Hydraulic cylinders tilt a carrier's load deck. Three of the cylinders' ends each sit between a pair of these parts, which stand out from a round cross tube.

Requirements, from the tube's axis:

- Tube: 101.6 mm across, welded to this part.
- Cylinder pin: 30 mm across, parallel to the tube, 130 mm away.
- Cylinder end: 60 mm across round the pin; it must swing clear of the tube.
- On some of them a stop, 28 mm wide, is welded on beside the pin, at any angle. Its far face lies 27.6 mm from the pin's axis.
- Load: 67 kN on each, up to square to the line between the two axes.
- The pin's holes in a pair must line up after welding.
- 720 a year.

Six of these go into every machine at different angles, so one flat shape with no hands is the aim. It is laser cut from 12 mm S355.

The outline is a taper between two circles. Round the tube the radius is 64 mm, which leaves 13 mm outside the hole for the weld. Round the pin it is 32 mm: the stop's corners reach 31 mm, so it finds a footing at any angle.

Load square to the lug bends it most at the tube, where it is 106 mm wide: 67 kN x 79 mm / (12 x 106² / 6) = 236 MPa, two thirds of yield. The pin bears with 67 kN / (30 x 12) = 186 MPa.

On a tube of 101.6 mm the hole has 0.3 mm of play, so the lug slides on and turns to its angle in the jig. Stock tube may be 1% over, which is 1 mm, and the lug as drawn would not go on. So each batch of tube must be measured first, and the hole cut 0.3 mm over its largest diameter. The pin hole is reamed to 30 mm with its partner's after welding. Cut at 30 mm, it would leave no metal to ream, and the pair would stay as far out of line as the welding left it. So the laser cuts it at 28 mm, which leaves 1 mm all round, and a core drill opens both holes in line before the reamer.

The model, in build123d:

```python
"""Cylinder lug."""

import math
from build123d import *

CUT = Mode.SUBTRACT
CROSS_TUBE_D = 101.6
LUG_T = 12
LUG_REACH = 130
EYE_D = 30
REAM = 2  # left in the pin hole, which is opened in line with its partner's after welding


def toward(start, length, angle):
    return (start[0] + length * math.cos(math.radians(angle)), start[1] + length * math.sin(math.radians(angle)))


def chained(parts):
    """A wire through points and three-point arcs, joined by lines."""
    edges = []
    for part, following in zip(parts, parts[1:] + parts[:1]):
        if len(part) == 3:
            edges.append(Edge.make_three_point_arc(*part))
        if (following[0] - part[-1]).length > 1e-6:
            edges.append(Edge.make_line(part[-1], following[0]))
    return Wire(edges)


def wraps(wheels):
    """The angles at which a taut band meets and leaves each wheel (u, v, radius), listed anticlockwise."""
    leave = [math.degrees(math.atan2(b[1] - a[1], b[0] - a[0]) - math.acos((a[2] - b[2]) / math.dist(a[:2], b[:2]))) for a, b in zip(wheels, wheels[1:] + wheels[:1])]
    return [(leave[k - 1], leave[k - 1] + (leave[k] - leave[k - 1]) % 360) for k in range(len(wheels))]


def hull(wheels, grow=0):
    """The face inside that band."""
    return Face(chained([[Vector(toward(w, w[2] + grow, angle)) for angle in (a, (a + b) / 2, b)] for w, (a, b) in zip(wheels, wraps(wheels))]))


plane = Plane.XZ
shape = hull([(0, 0, 64), (LUG_REACH, 0, 32)])
t = LUG_T
holes = [(CROSS_TUBE_D + 0.3, [(0, 0)]), (EYE_D - REAM, [(LUG_REACH, 0)])]

with BuildPart() as piece:
    with BuildSketch(plane):
        add(shape)
        for d, centres in holes:
            with Locations(*centres):
                Circle(d / 2, mode=CUT)
    extrude(amount=t / 2, both=True)

result = piece.part
```
